Each turn of this piece swings a lever once and so snaps a plastic clip off its strip. It turns on a fixed 12 mm pin in two flanged bushes, 14 mm outside and pressed 8 mm deep, with 21 mm between their flanges, and is driven by a 20-tooth, module 1 pinion at 40 mm centres. Measured up from the piece's underside, the pinion's teeth stand from 0 to 8 mm, and a 22 mm roller bears on the piece from 14 to 21 mm; the roller's centre must move from 24 to 30 mm off the axis and back, with up to 290 N. An 8 mm inductive proximity sensor, 1 mm under it and 20.5 mm off the axis on the roller's side, must notice the rest position. Production is 150 a year, at some 30 turns a minute over two shifts.

Gear and cam have to keep their angle to each other, so I make them as one piece. Centres of 40 mm with a 20-tooth pinion call for 60 teeth.

The cam is a plain circle of 16 mm radius set 3 mm off the axis. That gives the 6 mm of lift with no dwell, and it can be ground round. Its lowest side, 13 mm from the axis, still leaves 6 mm of wall round the 14 mm bore. It rises to 21 mm, level with the roller's top, and a 1 mm fillet eases its foot.

At 290 N the cam needs at most 290 × 3 = 0.87 N·m, only 29 N at the teeth, so an 8 mm face is ample. The roller's line contact is the harder duty. I therefore use 42CrMo4, hob the teeth, induction-harden the cam, and grind cam and bore.

A 10.5 mm hole over the sensor marks the rest position. It clears the cam by 2.2 mm and leaves a 3 mm rim under the teeth.

The part in FreeCAD (millimetres):

```python
"""Cam gear."""

import math

import FreeCAD as App
import Part
from FreeCAD import Vector

MODULE = 1
GEAR_TEETH = 60
GEAR_T = 8
BACKLASH = 0.1
CAM_R, CAM_THROW, CAM_FILLET, HUB_H = 16, 3, 1, 21
PIVOT_D = 12
BUSH_WALL = 1
BUSH_D = PIVOT_D + 2 * BUSH_WALL
HOME_R = 20.5
HOME_HOLE = 10.5


def gear_outline(teeth):
    pitch = MODULE * teeth / 2
    base, root, tip = pitch * math.cos(math.radians(20)), pitch - 1.25 * MODULE, pitch + MODULE

    def flank(r, side, turn):
        a, a0 = math.acos(min(1, base / r)), math.radians(20)
        half = (math.pi * MODULE / 2 - BACKLASH) / (2 * pitch) + math.tan(a0) - a0 - math.tan(a) + a
        angle = math.radians(turn) + side * half
        return Vector(r * math.cos(angle), r * math.sin(angle), 0)

    step = 360 / teeth
    outline = []
    for k in range(teeth):
        turn = k * step
        outline += [
            Part.Arc(flank(root, -1, turn), flank(pitch, -1, turn), flank(tip, -1, turn)).toShape(),
            Part.LineSegment(flank(tip, -1, turn), flank(tip, 1, turn)).toShape(),
            Part.Arc(flank(tip, 1, turn), flank(pitch, 1, turn), flank(root, 1, turn)).toShape(),
            Part.LineSegment(flank(root, 1, turn), flank(root, -1, (k + 1) % teeth * step)).toShape(),
        ]
    return Part.Wire(outline)


cam = Part.makeCylinder(CAM_R, HUB_H, Vector(CAM_THROW, 0, 0))

gear = Part.Face(gear_outline(GEAR_TEETH)).extrude(Vector(0, 0, GEAR_T))
gear = gear.fuse(cam).removeSplitter()
cam_foot = [
    e
    for e in gear.Edges
    if isinstance(e.Curve, Part.Circle)
    and e.Curve.Center.isEqual(Vector(CAM_THROW, 0, GEAR_T), 1e-5)
]
gear = gear.makeFillet(CAM_FILLET, cam_foot)
gear = gear.cut(Part.makeCylinder(BUSH_D / 2, HUB_H))
gear = gear.cut(Part.makeCylinder(HOME_HOLE / 2, GEAR_T, Vector(-HOME_R, 0, 0)))

result = gear
Part.show(result)
```
